The bezel finishes the front of a robot's torso round the opening through which the battery slides. Taking the side frames' front edges, the torso's middle and the top of the pelvis as zero, the pack is 86.5 mm to each side, 8 to 126 mm high, with its face 20 mm forward; the frames offer M3 threads at ±91 mm, heights 32 and 100, the floor plate ends 16 mm forward and is 8 mm high, and the chest shell begins at 128.5 mm. The outside must continue that shell, 20 mm forward across the front and falling back to 15 mm at the sides, which are at ±97.5 mm; the pack's stops take its blows, so only rubbing and knocks remain, and 50 are needed a year.

The pack fills almost the whole width, so little more than a U is left: two side pillars and a low sill. The pillars run from 87.5 to 97.5 mm, which gives the pack 1 mm of play on each side. The top stays open, because the chest shell closes it across a 1 mm seam.

The sill hides all but the top 1 mm of the floor plate's edge. It is 7 mm high and 3.5 mm thick, ends 1 mm below the pack and stands 0.5 mm clear of the plate.

Each pillar has two M3 screws. Their heads bear 10 mm ahead of the frame, sunk out of the pack's way. The head recess comes within 0.2 mm of the opening; that skin may break through, and it carries nothing.

The shape is slender and has slanting faces, and only 50 are made a year. Printing it in PA12 needs no tool, and nylon stands the rubbing. It is painted to match the shells.

The model, in FreeCAD:

```python
"""Battery bezel.

x points forward, y to the left and z up. The side frames' front edges lie at x = 70, the torso's middle at y = 0 and the top of the pelvis at z = 84."""

import FreeCAD as App
import Part
from FreeCAD import Vector

LEFT, RIGHT = 1, -1
CLEAR = {2: 2.4, 2.5: 2.9, 3: 3.4, 4: 4.5, 5: 5.5, 6: 6.6, 8: 9}
COARSE = {2: 2.6, 2.5: 3.1, 3: 3.8}  # clearance holes in plastics
COUNTERBORE = {2.5: 5.1, 3: 6.2, 4: 7.6, 5: 9.5, 6: 11}
PELVIS_TOP = 84
SHELL = 2.5  # printed covers
TORSO_HALF, FRAME_T = 97.5, 8
FRAME_Y = TORSO_HALF - SHELL - FRAME_T  # inner face of the side frames
FRAME_FRONT = 70
SHELF_Z = 210
BAY_TOP = 212
SEAM = 0.5
TORSO_CORNER, TORSO_FRONT, FRONT_HALF = 85, 90, 88  # front corner, front, half width of the front
BEZEL_SCREWS_Z = (116, 184)
BATTERY_Z = (PELVIS_TOP + FRAME_T, SHELF_Z - 2)
BATTERY_FACE = 87
X = Vector(1, 0, 0)


def counterbore(point, size, grip, above, holes=CLEAR):
    """A hole along x for a cap screw whose head bears at this point."""
    hole = Part.makeCylinder(holes[size] / 2, grip, point - X * grip, X)
    head = Part.makeCylinder((COUNTERBORE[size] + holes[size] - CLEAR[size]) / 2, above, point, X)
    return hole.fuse(head)


FRAME_MID = FRAME_Y + FRAME_T / 2
BOTH = (LEFT, RIGHT)

# The front of the torso's skin, with its upright edges rounded
corners = [(FRAME_FRONT, -TORSO_HALF), (TORSO_CORNER, -TORSO_HALF), (TORSO_FRONT, -FRONT_HALF),
           (TORSO_FRONT, FRONT_HALF), (TORSO_CORNER, TORSO_HALF), (FRAME_FRONT, TORSO_HALF)]
points = [Vector(x, y, PELVIS_TOP) for x, y in corners]
profile = Part.Face(Part.makePolygon(points + points[:1]))
bezel = profile.extrude(Vector(0, 0, BAY_TOP - SEAM - PELVIS_TOP))
upright = [e for e in bezel.Edges
           if e.BoundBox.ZLength > 100 and e.CenterOfMass.x > FRAME_FRONT + 1]
bezel = bezel.makeFillet(4, upright)

# Room for the battery, and the opening in front of it
inner = FRAME_Y + 0.5
room = Part.makeBox(BATTERY_FACE - 0.5, 2 * inner, BAY_TOP, Vector(0, -inner, 0))
opening = Part.makeBox(200, 2 * inner, BAY_TOP - (BATTERY_Z[0] - 1), Vector(0, -inner, BATTERY_Z[0] - 1))
bezel = bezel.cut(room).cut(opening)

# Screws that hold the bezel to the edges of the side frames
for z in BEZEL_SCREWS_Z:
    for side in BOTH:
        bezel = bezel.cut(counterbore(Vector(FRAME_FRONT + 10, side * FRAME_MID, z), 3, 10, 40, COARSE))

result = bezel.removeSplitter()
Part.show(result)
```
